- An air restriction indicator shows when an engine's filter is clogged. This part holds it on the intake pipe and opens it to the suction inside.
- Pipe: mild steel, 138 mm outside, 2 mm wall, level. It can be drilled to suit. The part sits on the pipe's side, square to its axis, 18 mm along the axis from a weld mitred at 22.5°.
- Indicator: 55 g, with an M10 × 1 thread 12 mm long under a collar 18 mm across. Its upright body is 28 mm across, and the collar's seating face is 15 mm from the body's axis.
- The air here is already filtered, so the joint with the pipe must be tight, and nothing may come loose into the compressor.
- Engine vibration; drips from above.
- One per set, 50 sets a year.

The pipe's 2 mm wall would give an M10 × 1 thread only two turns, so the indicator needs a boss. This one is 13 mm long and tapped right through: it takes the whole 12 mm thread and leaves the suction a way in.

It is 20 mm across. The 18 mm collar gets a full seat, and 5 mm of steel is left round the thread. The edge stays over 6 mm from the mitred weld.

The boss passes through the pipe's wall and stands 7 mm out, which holds the indicator's body 8 mm off the pipe. With a flush boss only 1 mm would be left, too little for the weld bead. The other end reaches up to 4 mm into the bore, a small obstacle in a 134 mm passage.

S235 welds readily to the pipe, and a continuous bead makes it tight and permanent. The shape is round, so it is turned from bar, tapped and parted off in one go.

The part in OpenSCAD (millimetres):

```openscad
// Indicator boss.

$fn = 96;

d = 20;
bore = 10;
length = 13;

eps = 0.01;

// A round sleeve along z; its outer end, where the collar seats, is at z = 0.
module sleeve(d, bore, length) {
    difference() {
        cylinder(d = d, h = length);
        translate([0, 0, -eps])
            cylinder(d = bore, h = length + 2 * eps);
    }
}

sleeve(d, bore, length);
```
